Design the piece that joins a small stepper's mount to a worm gearbox with an IEC 56 B14 input. The gearbox flange is 80 mm in diameter and 5 mm thick, with a 50 mm centring recess 2.8 mm deep and four 5.5 mm holes on a 65 mm circle at 45 degrees, open from behind. The mount's face is 60 mm wide and 42 mm high, with a 30 mm boss standing 2 mm out; its four M4 screws, at ±25 mm across and ±12 mm up from the axis, reach 8 mm beyond that face. A 12 mm shaft turns through the middle. The torque is 0.42 N m, and the motor end, about 0.6 kg, overhangs. The jack's base lies 44 mm below the axis. 300 are needed a year.

Everything that matters here is concentric, so it is a turned part: 6061, 80 mm in diameter like the flange, with the spigot and bore cut in one chucking. The spigot is 49.96 mm and 2.5 mm long, so it doesn't touch the floor of the gearbox's recess. The 30 mm bore clears the shaft and takes the mount's boss.

The disc is 10 mm thick, and the mount's screws use 8 mm of that and can't reach the gearbox flange.

Fixing it to the gearbox is the awkward point. Screw heads on the 65 mm circle would lie partly under the mount. I tap the disc M5 there instead, for studs that end inside it and take nuts behind the gearbox flange. The four M4 threads lie between these, and both sets go right through. The load is light, so aluminium threads are enough. It is anodised last.

The model, in CadQuery:

```python
"""Adapter disc."""

import math
import cadquery as cq

EDGE = 0.5
RECESS_H = 2.5
FLANGE_D = 80
FLANGE_PCD = 65
FLANGE_SPIGOT = 50
DISC_T = 10
DISC_BORE = 30
FIT = 0.04
MOUNT_PITCH = (50, 24)


def grid(dx, dy):
    return [(i * dx / 2, j * dy / 2) for i, j in ((1, 1), (-1, 1), (-1, -1), (1, -1))]


def four(pcd):
    """Four holes at 45 degrees on a bolt circle."""
    return grid(pcd / math.sqrt(2), pcd / math.sqrt(2))


disc = (
    cq.Workplane("XY")
    .circle(FLANGE_D / 2)
    .extrude(DISC_T)
    .edges("%CIRCLE")
    .chamfer(EDGE)
    .faces("<Z")
    .workplane()
    .circle((FLANGE_SPIGOT - FIT) / 2)  # B14 spigot
    .extrude(RECESS_H)
    .faces(">Z")
    .workplane()
    .hole(DISC_BORE)
    .pushPoints(four(FLANGE_PCD))
    .hole(5)
    .pushPoints(grid(*MOUNT_PITCH))
    .hole(4)
)

result = disc
```
